- Lets warm air out through the side hatch of a diesel robot's engine bay, and keeps fingers and debris out.
- Hatch: 2 mm sheet with a 400 × 160 mm opening, its corners rounded by 10. The vent lies on the outside.
- Screws: four 4.8 mm tapping screws into the hatch, at ±210 and ±90 mm from the opening's centre.
- Free area: at least 0.018 m².
- Behind it, about 40 mm in, stand electrical switches. ISO 13857 applies to the openings.
- Water spray, hose-down, knocks in passing.
- Production: 30 a year.

Two demands pull against each other: much free area, and openings too narrow for a finger. Long slots 4 mm high meet both. ISO 13857 asks only 2 mm of distance behind a 4 mm slot, and the switches are 40 away.

Eight columns of fifteen slots, each 42 × 4, give 120 × 168 = 0.020 m². They stand 49 mm apart across and 11 down, so bars of 7 mm remain both ways and the field just fills the opening.

The plate is 440 × 200, which laps the hatch by 20 all round and carries the four 5.5 mm screw holes. DC01 of 1.5 mm is stiff enough over that opening and takes paint well. At 30 a year the laser cuts slots and outline in one go; a punch tool wouldn't pay.

The part in FreeCAD (millimetres):

```python
"""Hatch vent."""

import FreeCAD as App
import Part
from FreeCAD import Vector

TAPPING_CLEAR = 5.5
VENT_SIZE = (440, 200)
THICKNESS = 1.5

SIDES = (-1, 1)
VENT_SCREWS = [(x * (VENT_SIZE[0] / 2 - 10), y * (VENT_SIZE[1] / 2 - 10)) for x in SIDES for y in SIDES]


def pierced(plate, cut_out, points):
    """A plate with the same opening at many points."""
    return plate.cut([cut_out.translated(Vector(x, y, 0)) for x, y in points])


blank = Part.makeBox(*VENT_SIZE, THICKNESS, Vector(-VENT_SIZE[0] / 2, -VENT_SIZE[1] / 2, 0))
blank = blank.makeFillet(5, [e for e in blank.Edges if e.BoundBox.ZLength > THICKNESS / 2])

screw_hole = Part.makeCylinder(TAPPING_CLEAR / 2, THICKNESS + 2, Vector(0, 0, -1))
slot = Part.makeBox(42, 4, THICKNESS + 2, Vector(-21, -2, -1))

part = pierced(blank, screw_hole, VENT_SCREWS)
part = pierced(part, slot, [(49 * (i - 3.5), 11 * j) for i in range(8) for j in range(-7, 8)])

result = part
Part.show(result)
```
